Please design the block that carries one prosthetic finger on the hand's mounting plate. Datum: the knuckle axis, x forward, z toward the back of the hand.
- Plate: front face at x = −23.5; tapped M2 at (y, z) = (0, 5) and (±4, −2); a 6 mm lead hole at (0, −10.5).
- Finger: a 4.92 mm square tang, 10 mm long, centred on z = −10.5, with its shoulder at x = −8.5. It must sit without rocking and be released from the palm side.
- Two spring contacts in 3 mm sleeves at y = ±5.3, z = −10.5, entered from the front; their tails are soldered at the back.
- A hood, held by two vertical M2 screws at x = −20, y = ±4, on a seat at z = 12.
- The turning finger sweeps 17.1 mm behind the axis and 5.9 mm below it.

Load: 49 N toward the back of the hand at x = 19. Neighbours stand 21 mm away. 1,200 a year.

The finger's sweep leaves an L: a flange against the plate, with its face at x = −17.8, and a sleeve under the finger with its top at z = −6.5. I mill it from 6061-T6, 15.6 mm wide, and anodise it.

The tang wants a true 5 mm square, so it is broached right through after a 5.2 mm pilot. An M3 grub screw from the palm side has 4 mm of thread and presses the tang against the square's top. The three plate screws are countersunk into the flange, clear of the finger.

At the back a slot 4 mm high and 3 mm deep runs across, so that an iron reaches the contacts' tails. It also makes the weakest place: between its 1.5 mm corner and the 2 mm radius under the flange 4.8 mm is left. The load acts 38 mm in front: 49 × 0.038 = 1.9 N m, or about 40 MPa with the square taken out, against 276 at yield.

The model, in build123d:

```python
"""Knuckle block. Sleeve and flange join in a neck of 4.8 mm between two radii: 40 MPa under the 1.9 N m of the rated 49 N."""

from build123d import *

SHOULDER_X = -8.5
TANG = 5
TANG_Z = -10.5
GRUB_X = -13
PILOT_D = 5.2
PILOT_MOUTH = 6
PROBE_MOUTH = 3.8
M2_CLEAR = 2.2
M2_SINK = 4.6
BLOCK_W, BLOCK_TOP, BLOCK_BOTTOM, SLEEVE_TOP = 15.6, 12, -17, -6.5
FLANGE_X, PLATE_X, BLOCK_SCREW_X = -17.8, -23.5, -19.5
BLOCK_SCREWS = [(0, 5), (-4, -2), (4, -2)]
PROBE_Y = 5.3
PROBE_SLEEVE_D = 3
FAIRING_SCREW_X = -20
FAIRING_SCREW_Y = 4
FROM_BASE = (Align.CENTER, Align.CENTER, Align.MIN)
X = Vector(1, 0, 0)
Z = Vector(0, 0, 1)
SIDES = (1, -1)


def outline(corners, plane=Plane.XZ):
    """A sketch through corners (u, v) or, rounded, (u, v, radius)."""
    with BuildSketch(plane) as sketch:
        Polygon(*[c[:2] for c in corners], align=None)
        for u, v, radius in (c for c in corners if len(c) == 3):
            fillet(sketch.vertices().sort_by_distance((u, v, 0))[0], radius)
    return sketch.sketch


def oblong(plane, width, height, radius, at=(0, 0)):
    with BuildSketch(plane) as sketch:
        with Locations(at):
            RectangleRounded(width, height, radius)
    return sketch.sketch


def rod(start, along, d, length, mode=Mode.ADD):
    with Locations(Plane(start, z_dir=along)):
        Cylinder(d / 2, length, align=FROM_BASE, mode=mode)


def bore(start, along, d, depth, mouth=0):
    """A hole, with a 90 degree countersink or lead-in of the diameter mouth."""
    rod(start, along, d, depth, Mode.SUBTRACT)
    if mouth:
        with Locations(Plane(start, z_dir=along)):
            Cone(mouth / 2, d / 2, (mouth - d) / 2, align=FROM_BASE, mode=Mode.SUBTRACT)


def slab(xs, ys, zs, mode=Mode.ADD):
    """A box between limits; a single number is a width about the middle."""
    spans = [sorted(s) if isinstance(s, tuple) else (-s / 2, s / 2) for s in (xs, ys, zs)]
    with Locations(tuple(a for a, b in spans)):
        Box(*(b - a for a, b in spans), align=Align.MIN, mode=mode)


def pocket(xs, ys, zs):
    slab(xs, ys, zs, Mode.SUBTRACT)


BLOCK_R, BLOCK_ROOT_R, FAIRING_HOLE_DEPTH = 1.5, 2, 4.5
LEAD_SLOT, LEAD_SLOT_DEPTH, LEAD_SLOT_R = 4, 3, 1.5
BLOCK = [(PLATE_X, BLOCK_BOTTOM), (SHOULDER_X, BLOCK_BOTTOM), (SHOULDER_X, SLEEVE_TOP), (FLANGE_X, SLEEVE_TOP, BLOCK_ROOT_R), (FLANGE_X, BLOCK_TOP), (PLATE_X, BLOCK_TOP)]

through = SHOULDER_X - PLATE_X
with BuildPart() as block:
    extrude(outline(BLOCK), BLOCK_W / 2, both=True)
    fillet([e for e in block.edges().filter_by(Axis.X) if abs(e.center().Z - SLEEVE_TOP) > 1], BLOCK_R)
    pocket((PLATE_X, SHOULDER_X), TANG, (TANG_Z - TANG / 2, TANG_Z + TANG / 2))
    bore((SHOULDER_X, 0, TANG_Z), -X, PILOT_D, through, PILOT_MOUTH)  # the broach's pilot
    slot = oblong(Plane.XZ, 2 * LEAD_SLOT_DEPTH, LEAD_SLOT, LEAD_SLOT_R, (PLATE_X, TANG_Z))  # the contacts' tails stand free in it for the iron
    extrude(slot, BLOCK_W, both=True, mode=Mode.SUBTRACT)
    bore((GRUB_X, 0, BLOCK_BOTTOM), Z, 3, TANG_Z - BLOCK_BOTTOM)  # M3
    for y, z in BLOCK_SCREWS:
        bore((FLANGE_X, y, z), -X, M2_SINK, FLANGE_X - BLOCK_SCREW_X)
        bore((BLOCK_SCREW_X, y, z), -X, M2_CLEAR, 5, M2_SINK)
    for side in SIDES:
        bore((SHOULDER_X, side * PROBE_Y, TANG_Z), -X, PROBE_SLEEVE_D, through, PROBE_MOUTH)
        bore((FAIRING_SCREW_X, side * FAIRING_SCREW_Y, BLOCK_TOP), -Z, 2, FAIRING_HOLE_DEPTH)  # M2
        bore((FAIRING_SCREW_X, side * FAIRING_SCREW_Y, BLOCK_TOP), -Z, 1.6, FAIRING_HOLE_DEPTH + 1)

result = block.part
```
